Two of these pins pass the piston's force to the swinging jaws of a gripper, so 1,200 are needed a year.

Measured from the middle of the pin:
- The crosshead, 12 mm thick, has a 7 mm hole in which the pin must swivel as the jaw turns.
- On each side a lever plate reaches from 6.3 to 10.95 mm. Both plates have a straight slot, 4.53 mm wide, along which the pin slides under load.
- The housing's cheeks stand at ±11 mm; nothing else keeps the pin from wandering endways.

The pin presses the slots with 1.5 kN in normal gripping and 2.2 kN if one jaw bears alone. It runs in grease, for 10 million cycles.

A round pin in a slot touches along a line and soon wears a groove. This one swivels on a round body and slides on flats. The flats are 4.5 mm across and about 5.3 mm wide, so 2.2 kN spreads over some 49 mm² and presses with about 45 MPa.

The round body is 6.97 mm in diameter and 11.2 mm long. It ends 0.4 mm inside each face of the crosshead, so its shoulders cannot touch the lever plates. The whole pin is 21.8 mm long, and the cheeks hold it with 0.1 mm at each end, without clips.

It is turned from bright 100Cr6 bar, the flats are milled, and it is hardened to 60 HRC. Body and flats are then ground, since both are running faces.

CAD program (CadQuery, mm):

```python
"""Drive pin."""

import cadquery as cq

LEAD = 0.5  # chamfer on the round edges of both ends
PIN_D = 6.97
PIN_L = 21.8
PIN_BODY = 11.2
PIN_FLATS = 4.5
PIN_R = 0.5

pin = (
    cq.Workplane("XY")
    .cylinder(PIN_L, PIN_D / 2)
    .edges("%CIRCLE")
    .chamfer(LEAD)
)

corners = (
    cq.Sketch()
    .rarray(PIN_FLATS + PIN_D, PIN_BODY + PIN_L, 2, 2)
    .rect(PIN_D, PIN_L)
    .reset()
    .vertices()
    .fillet(PIN_R)
)
pin = pin.cut(cq.Workplane("XZ").placeSketch(corners).extrude(PIN_D, both=True))

result = pin
```
